A syringe lies along the base of a desktop lift and works as its cylinder. Your part stands across the base's end and takes the syringe's thrust: 62 N at peak, outward.

Heights are from the table and widths from the centre line. The barrel is 31.5 mm across, with its axis at 35.5 mm. Its flange, 53 mm wide, 35 mm high and 2 mm thick, presses on the inner face. A second board behind the flange stands on the base, held by two 30 mm screws from below, and has 2.5 mm pilots at ±29.5 mm, at the height of the axis.

The base is 87 mm wide and lies 4 to 14 mm above the table, 9.8 to 10.2 mm thick. Its end has a tab 42.5 mm wide that sticks out 10 mm, and pilots at ±32.5 mm, 9 mm up, drilled 21 mm deep for 30 mm screws.

Make 5,000 a year, for indoor use.

Thrust enters at the flange and leaves at the base, 26.5 mm lower, so this board is pressed outward and tipped. I cut it by laser from 10 mm plywood, as thick as the tab is long. A 30 mm screw then still has 20 mm in the base.

The barrel hole is 33.5 mm, 1 mm clear all round, so the barrel slides in and the flange does not. Screws at ±29.5 mm pass outside the 53 mm flange and draw the second board against it.

A hooked slot, 42.9 x 10.3 mm, fits round the base's tab and settles the height. Drilled 3.8 mm holes at ±32.5 mm take the screws that carry the thrust into the base. They sit only 5 mm above the base's lower edge, and against tipping alone each would have to hold 62 x 31.5 / 5 / 2 = 195 N. So the second board, screwed to the base from below, keeps this one from tipping.

The crown has a radius of 37 mm and tops out at 62 mm, which leaves 9.7 mm over the barrel hole. Only 4.4 mm remains between the barrel hole and the slot. The load therefore runs down the two flanks, which are 22 mm wide beside the slot.

The model, in CadQuery:

```python
"""Outer arch, drawn lying flat: x from the centre line, y up from the table, z outward from the inner face."""

import math
import cadquery as cq

PLY = 10
PLY_TOL = 0.2  # calibrated laser plywood, bought and gauged to plus or minus this
PLAY = 0.5  # between wooden faces that pass each other
SLOT_PLAY, SLOT_RISE = 0.2, PLY_TOL + 0.1  # at each end of a tab, and over it
HOOK_H, HOOK_REACH = 4, 4.5  # the lips that close a slot round its tab
CORNER_CUT = 3
CLEAR_D = 3.8  # drilled, as the laser cuts no hole under 0.7 of the board's thickness
NICK_R = 0.5  # the nick in an edge at which a board parts from its sheet
BAR_L = 45
INNER_Y = BAR_L / 2
OUTER_Y = INNER_Y + PLY + PLAY
CHEEK_Y = OUTER_Y + PLY + PLAY  # half the width of the base and of this board
BASE_TOP = HOOK_H + PLY
ARCH_R = 37
ARCH_CENTRE_Z = 25
ARCH_TAB, ARCH_HOLE_D = 42.5, 33.5
ARCH_FOOT_PITCH, ARCH_CLAMP_PITCH = 65, 59
OUTER_ARCH_NICK_Z = 26
RAM_Z = 35.5


def tangent(centre, radius, point, hand):
    """Where a line from the point touches the circle; hand 1 lies anticlockwise of the point."""
    dx, dy = point[0] - centre[0], point[1] - centre[1]
    angle = math.atan2(dy, dx) + hand * math.acos(radius / math.hypot(dx, dy))
    return centre[0] + radius * math.cos(angle), centre[1] + radius * math.sin(angle)


def hooked_slot(tab, foot):
    """The room for a tab that stands at the height of the foot, open between two bevelled lips toward -y."""
    half, mouth = tab / 2 + SLOT_PLAY, tab / 2 - HOOK_REACH
    right = [
        (mouth + CORNER_CUT, foot - HOOK_H),
        (mouth, foot + CORNER_CUT - HOOK_H),
        (mouth, foot),
        (half, foot),
        (half, foot + PLY + SLOT_RISE),
    ]
    return right + [(-x, y) for x, y in reversed(right)]


flank_x, flank_y = tangent((0, ARCH_CENTRE_Z), ARCH_R, (CHEEK_Y, BASE_TOP), 1)
nick_y = CHEEK_Y + (flank_x - CHEEK_Y) * (OUTER_ARCH_NICK_Z - BASE_TOP) / (flank_y - BASE_TOP)

arch = (
    cq.Workplane("XY")
    .moveTo(-CHEEK_Y + CORNER_CUT, 0)
    .lineTo(CHEEK_Y - CORNER_CUT, 0)
    .lineTo(CHEEK_Y, CORNER_CUT)
    .lineTo(CHEEK_Y, BASE_TOP)
    .lineTo(flank_x, flank_y)
    .threePointArc((0, ARCH_CENTRE_Z + ARCH_R), (-flank_x, flank_y))
    .lineTo(-CHEEK_Y, BASE_TOP)
    .lineTo(-CHEEK_Y, CORNER_CUT)
    .close()
    .extrude(PLY)
)

# barrel hole, screw holes and nicks
arch = (
    arch.faces(">Z")
    .workplane(origin=(0, 0, PLY))
    .pushPoints([(0, RAM_Z)])
    .hole(ARCH_HOLE_D)
    .pushPoints([(x * ARCH_CLAMP_PITCH / 2, RAM_Z) for x in (-1, 1)])
    .hole(CLEAR_D)
    .pushPoints([(x * ARCH_FOOT_PITCH / 2, HOOK_H + PLY / 2) for x in (-1, 1)])
    .hole(CLEAR_D)
    .pushPoints([(-nick_y, OUTER_ARCH_NICK_Z), (nick_y, OUTER_ARCH_NICK_Z)])
    .hole(2 * NICK_R)
)

slot = cq.Workplane("XY").polyline(hooked_slot(ARCH_TAB, HOOK_H)).close().extrude(PLY)

result = arch.cut(slot)
```
